- Keeps a hand-screwed lock collar from working loose under vibration; the user should feel it click.
- It sits in a slot in the collar's seam. Distances are from the collar's axis, in mm.
- Slot: back wall at 32.3, inner ledges at 30.6, 8.6 wide along the axis, 18 long across the seam. A central window 7 long opens inward. The slot narrows away from the seam with 0.6° of draft, which brings its back wall to 32.2 at the two ends, where a leaf's feet would stand.
- The collar turns on a round of 29.8 radius. Its flutes are 0.5 deep, 10° apart and 12 long at full depth, cut with a 4.76 ball-nosed tool.
- Wanted force: about 20 N, with some left when seated in a flute.
- The collar moves 12 along its axis for each turn.
- Rain and dust. 4,000 a year.

The 2.5 mm between the round and the slot's back wall leaves no room for a coil spring and ball, so I use a bent leaf. It is 8 mm wide and 17 mm long, with a square nose between two knees and two feet on the slot's back wall. The feet are free to slide, with 0.5 mm at each end, because the leaf grows longer as it is pressed flat.

Free, the nose reaches in to a radius of 29.1 mm. The flute's floor is at 29.3, so 0.2 mm of preload stays when it is seated, and it must rise 0.5 mm more to leave.

At 0.3 mm thick I estimate 20 N at 830 MPa. That calls for hard-rolled 301 strip, which also resists rust. The bends have an inside radius of 1.2 mm, four thicknesses, so hard strip doesn't crack. Blanks are laser-cut and then formed.

The part in build123d (millimetres):

```python
"""Detent spring. The x axis is the collar's axis, y points out to the slot's back wall and z runs across the seam.
The leaf's middle is at x = 446, which is measured along the arm from the middle of the aircraft."""

import math
from build123d import *

TONGUE_D = 59.6
DETENT_R, DETENT_W, DETENT_T, DETENT_BEND_R, DETENT_PRESS = 446, 8, 0.3, 1.2, 0.2  # a leaf in each of the collar's seams; its feet slide, and it presses with 20 N at 830 MPa
DETENT_KNEE, DETENT_HALF, DETENT_BACK = (31, 2.5), 8.5, 32.2
FLUTE_DEPTH = 0.5


def sin(angle):
    return math.sin(math.radians(angle))


def tan(angle):
    return math.tan(math.radians(angle))


def outline(corners):
    """A face through corners (x, y) or (x, y, radius), looking up."""
    points, runs = [Vector(c[0], c[1]) for c in corners], []
    for k, (p, corner) in enumerate(zip(points, corners)):
        a, b = (points[k - 1] - p).normalized(), (points[(k + 1) % len(points)] - p).normalized()
        r, half = corner[2] if len(corner) > 2 else 0, a.get_angle(b) / 2
        runs.append((p + a * (r / tan(half)), p + (a + b).normalized() * (r / sin(half) - r), p + b * (r / tan(half))) if r else (p,))
    edges = []
    for run, following in zip(runs, runs[1:] + runs[:1]):
        edges += [Edge.make_three_point_arc(*run)] if len(run) > 1 else []
        edges += [Edge.make_line(run[-1], following[0])] if (run[-1] - following[0]).length > 1e-6 else []
    face = Face(Wire(edges))
    return face if face.normal_at().Z > 0 else -face


def inset(corners, by):
    """The corners of an outline moved inward, with their radii."""
    points, moved = [Vector(c[0], c[1]) for c in corners], []
    sense = math.copysign(1, sum(a.cross(b).Z for a, b in zip(points, points[1:] + points[:1])))
    for k, (p, corner) in enumerate(zip(points, corners)):
        a, b = (p - points[k - 1]).normalized(), (points[(k + 1) % len(points)] - p).normalized()
        q = p + Vector(-(a + b).Y, (a + b).X) * (sense * by / (1 + a.dot(b)))
        r = corner[2] if len(corner) > 2 else 0
        moved.append((q.X, q.Y, r and max(r - by * math.copysign(1, a.cross(b).Z * sense), 0.3)))
    return moved


DETENT_TIP = TONGUE_D / 2 - FLUTE_DEPTH - DETENT_PRESS - (DETENT_BEND_R + DETENT_T) * (math.sqrt(2) - 1)
DETENT_LINE = [(DETENT_BACK - DETENT_T, -DETENT_HALF), (DETENT_KNEE[0], DETENT_TIP - DETENT_KNEE[0], DETENT_BEND_R), (DETENT_TIP, 0, DETENT_BEND_R + DETENT_T),
               (DETENT_KNEE[0], DETENT_KNEE[0] - DETENT_TIP, DETENT_BEND_R), (DETENT_BACK - DETENT_T, DETENT_HALF)]

with BuildPart() as part:
    with BuildSketch(Plane.YZ.offset(DETENT_R)):
        back = inset([*DETENT_LINE, *[(DETENT_BACK + 10, j * (DETENT_HALF - 1.5)) for j in (1, -1)]], DETENT_T)
        ends = [Vector(*a[:2]) + (Vector(*b[:2]) - Vector(*a[:2])).normalized().rotate(Axis.Z, turn) * DETENT_T for a, b, turn in ((*DETENT_LINE[:2], -90), (*DETENT_LINE[:2:-1], 90))]
        add(outline([*DETENT_LINE, tuple(ends[1])[:2], *back[3:0:-1], tuple(ends[0])[:2]]))
    extrude(amount=DETENT_W / 2, both=True)

result = part.part
```
